On the roof of a small quadcopter, between two radios whose cases leave a 14 mm gap, one piece has to hold the aerials and the arming switch and give a hand something to grip. Positions run from the roof's centre, with Y along the gap. Two M2 screws come up through the roof at Y = -11.5 and 21 mm. The aerial tube is 3 mm outside and 72 mm long; three aerials, 0.6 mm thick, reach it from the radios on both sides. The switch is 5.8 mm square and 7 mm high, with a round 8 mm cap whose top is 12.5 mm above its base and moves 2 mm. Its plug goes down through the roof. The body swings freely on a shaft under the centre, along the other axis. Pressing the switch must not swing it, and a knock must not press the switch. The grip takes 20 N. Yearly need: five.

A push straight toward the shaft cannot turn the body, so the switch goes at Y = 0. It stands in a well 10.4 mm across, and its cap ends 0.3 mm below the rim, where a finger reaches it but a flat knock doesn't. The boss round the well is 13 mm across, which just fits the gap between the radios.

A sloping ridge, 10 mm wide, joins everything. At Y = 10 mm the tube stands in a 3.3 mm socket. A 4 mm cross hole under it lets the aerials in from both sides. The grip is a domed knob at Y = 21 mm, 13 mm across and 25 mm high, right over one of the screws, so a pull on it goes straight into that thread.

It is printed upright in ABS with light infill, since most of it is bulk, but with five walls of 0.4 mm. Light infill alone would not hold the heat-set inserts, one of which carries the grip's 20 N; the walls give each of them 2 mm of solid plastic to melt into. Their two seats are printed as holes, and a 3 mm drill only cleans them out afterwards.

The model, in CadQuery:

```python
"""Aerial foot. The ridge between the two radios holds the aerial tube and the arming switch. Its knob is the grip for lifting the hood and steadying the body."""

import cadquery as cq

ARM_Z = -18  # top of the arms
INSERT_D = 3
INSERT_DEPTH = 5.5
DECK_T = 2.5
DECK_Z = ARM_Z + DECK_T  # top of the centre deck
POST_H = 41.5
HOOD_Z = DECK_Z + POST_H
HOOD_T = 1.4
TOP_Z = HOOD_Z + HOOD_T
RIDGE_W, RIDGE_FROM, RIDGE_LOW, RIDGE_HIGH = 10, -18, 8, 18
TURRET_Y, TURRET_D, TURRET_H, TURRET_DOME = 21, 13, 25, 5.5
RIDGE_SCREWS = (-11.5, TURRET_Y)
AERIAL_Y = 10
AERIAL_D = 3
AERIAL_BORE = 2
AERIAL_SEAT = 9
AERIAL_WAY_Z = 4.5
SWITCH_W = 5.8
SWITCH_H = 7
SWITCH_TOP = 12.5
WELL_D, WELL_LEAD, BUTTON_SUNK = 10.4, 0.5, 0.3
SWITCH_Z = TOP_Z + RIDGE_HIGH - BUTTON_SUNK - SWITCH_TOP
SWITCH_SEAT = SWITCH_H - 0.6  # the switch stands proud of the well's floor, so that its cap clears it at full stroke

seat = SWITCH_Z - TOP_Z
well_floor = seat + SWITCH_SEAT

ridge = (
    cq.Workplane("YZ")
    .polyline([(RIDGE_FROM, 0), (TURRET_Y, 0), (TURRET_Y, RIDGE_HIGH), (AERIAL_Y - 4, RIDGE_HIGH), (RIDGE_FROM, RIDGE_LOW)])
    .close()
    .extrude(RIDGE_W / 2, both=True)
    .edges(cq.selectors.NearestToPointSelector((0, AERIAL_Y - 4, RIDGE_HIGH)))
    .fillet(12)
    .edges(cq.selectors.NearestToPointSelector((0, RIDGE_FROM, RIDGE_LOW)))
    .fillet(4)
    .edges()
    .filter(lambda e: abs(e.Center().x) > 1 and e.Center().z > 1 and e.Center().y < TURRET_Y - 1)
    .fillet(2.5)
)
turret = (
    cq.Workplane("XY", origin=(0, TURRET_Y, 0))
    .circle(TURRET_D / 2)
    .extrude(TURRET_H)
    .faces(">Z")
    .edges()
    .fillet(TURRET_DOME)
)
switch_tower = cq.Workplane("XY").circle(TURRET_D / 2).extrude(RIDGE_HIGH)

well = (
    cq.Workplane("XZ")
    .polyline([
        (0, well_floor),
        (WELL_D / 2, well_floor),
        (WELL_D / 2, RIDGE_HIGH - WELL_LEAD),
        (WELL_D / 2 + WELL_LEAD, RIDGE_HIGH),
        (0, RIDGE_HIGH),
    ])
    .close()
    .revolve(360, (0, 0, 0), (0, 1, 0))
)
switch = cq.Workplane("XY", origin=(0, 0, seat)).rect(SWITCH_W + 0.3, SWITCH_W + 0.3).extrude(SWITCH_H)
plug = cq.Workplane("XY").rect(SWITCH_W - 0.8, SWITCH_W - 0.6).extrude(seat)  # the switch's plug passes through

aerial = cq.Workplane("XY", origin=(0, AERIAL_Y, AERIAL_SEAT)).circle((AERIAL_D + 0.3) / 2).extrude(TURRET_H)
aerial_bore = (
    cq.Workplane("XY", origin=(0, AERIAL_Y, AERIAL_WAY_Z))
    .circle(AERIAL_BORE / 2 + 0.2)
    .extrude(AERIAL_SEAT - AERIAL_WAY_Z)
)
aerial_way = cq.Workplane("YZ").center(AERIAL_Y, AERIAL_WAY_Z).circle(2).extrude(TURRET_D / 2, both=True)
inserts = (
    cq.Workplane("XY")
    .pushPoints([(0, y) for y in RIDGE_SCREWS])
    .circle(INSERT_D / 2)
    .extrude(INSERT_DEPTH)
)

result = (
    ridge.union(turret)
    .union(switch_tower)
    .cut(well)
    .cut(switch)
    .cut(plug)
    .cut(aerial)
    .cut(aerial_bore)
    .cut(aerial_way)
    .cut(inserts)
)
```
